Please close the top of a cast aluminium cable box on a robot's turret. The rim is machined flat, 60 mm wide and 88 mm long outside. The opening in it is 45 × 74 mm with 12 mm corner radii. Four M4 threads, 8 mm deep, stand in the rim's corners on a 48 × 75 mm rectangle, centred on the opening within half a millimetre.

Fitters open it to reach the cable ties and lay it back on sealant. It must stay flat enough for that, and bear a hand leaning on it, say 200 N. There is oil mist in the air, and the arm swings well above, so height is no concern. Quantity: 1,000 a year.

Nothing here needs depth, so a flat laser-cut plate of mild steel does the job, deburred and painted against the mist.

I take 3 mm. With 200 N in the middle of the 45 mm opening, a 60 mm wide strip sees 200 × 45 / 4 = 2,250 N mm on a section of 90 mm³, or 25 MPa. It stays flat on its sealant.

The outline is 60 × 87 mm with 6 mm corner radii drawn about the screws, so it ends at the rim with no edge standing out. Four 4.5 mm holes match the threads.

CAD program (build123d, mm):

```python
"""Cable box lid. Its underside is z = 0; the origin lies on the turret's axis, 22.5 mm along y from the middle of the four screws."""

import math
from collections import namedtuple
from build123d import *

Holes = namedtuple("Holes", "plane points steps kind through pitch", defaults=("plain", False, None))


def corners(x, y, centre=(0, 0)):
    return [(centre[0] + i * x, centre[1] + j * y) for i, j in ((1, 1), (-1, 1), (-1, -1), (1, -1))]


LEAD_IN = 0.5
CLEARANCE = {3: 3.4, 4: 4.5, 5: 5.5, 6: 6.6, 8: 9, 10: 11, 12: 13}
TRUNK_SCREWS = corners(24, 37.5, (0, 22.5))


def outline(circles, inset=0.0, z=0.0):
    """The face inside a band that runs anticlockwise round circles (x, y, radius); a negative radius is a hollow."""
    rounds = [(Vector(x, y, z), r - inset) for x, y, r in circles]
    normals = []
    for (a, ra), (b, rb) in zip(rounds, rounds[1:] + rounds[:1]):
        way, lean = (b - a).normalized(), (ra - rb) / (b - a).length
        normals.append(way * lean + Vector(way.Y, -way.X) * math.sqrt(1 - lean * lean))
    edges = []
    for k, (centre, r) in enumerate(rounds):
        come, go, (following, r_next) = normals[k - 1], normals[k], rounds[(k + 1) % len(rounds)]
        sweep = math.degrees(math.atan2(go.Y, go.X) - math.atan2(come.Y, come.X)) % math.copysign(360, r)
        edges.append(Edge.make_three_point_arc(centre + come * r, centre + come.rotate(Axis.Z, sweep / 2) * r, centre + go * r))
        edges.append(Edge.make_line(centre + go * r, following + go * r_next))
    return Face(Wire(edges))


def chamfered(profile):
    """The corners (diameter, z) of a closed half section; a third number chamfers that corner."""
    points = []
    for k, (d, z, *size) in enumerate(profile):
        for other in (profile[k - 1], profile[(k + 1) % len(profile)]) if size else ():
            part = size[0] / math.hypot((other[0] - d) / 2, other[1] - z)
            points.append((d + (other[0] - d) * part, z + (other[1] - z) * part))
        if not size:
            points.append((d, z))
    return points


def half_section(profile):
    return Face(Wire.make_polygon([(d / 2, 0, z) for d, z in chamfered(profile)]))


def turned(profile):
    return Solid.revolve(half_section(profile), 360, Axis.Z)


def above(z):
    return Plane.XY.offset(z)


def passing(plane, points, size, depth, seat=None):
    """Clearance holes for screws; seat is the (diameter, depth) of a counterbore or spot face."""
    return Holes(plane, points, ([seat] if seat else []) + [(CLEARANCE[size], depth)], "plain", True)


def drill(*sets):
    """Cuts sets of holes in the part that is being built. Seats get their lead-in."""
    for holes in sets:
        first = holes.steps[0][0]
        mouth = {"sunk": 0.5 * first, "bored": LEAD_IN, "mouth": LEAD_IN, "reamed": 0.3}.get(holes.kind, 0)
        profile, top = [(0, 0)] + ([(first + 2 * mouth, 0)] if mouth else []), mouth
        for d, depth in holes.steps:
            profile += [(d, -top), (d, -depth)]
            top = depth
        cutter = turned(profile + [(0, -top)])
        add([holes.plane * Pos(x, y) * cutter for x, y in holes.points], mode=Mode.SUBTRACT)


def plate(face, thickness, *holes):
    with BuildPart() as part:
        extrude(face, amount=thickness, dir=(0, 0, 1))
        drill(*holes)
    return part.part


BOX_LID_THICK = 3

result = plate(outline([(*p, 6) for p in TRUNK_SCREWS]), BOX_LID_THICK, passing(above(BOX_LID_THICK), TRUNK_SCREWS, 4, BOX_LID_THICK))
```
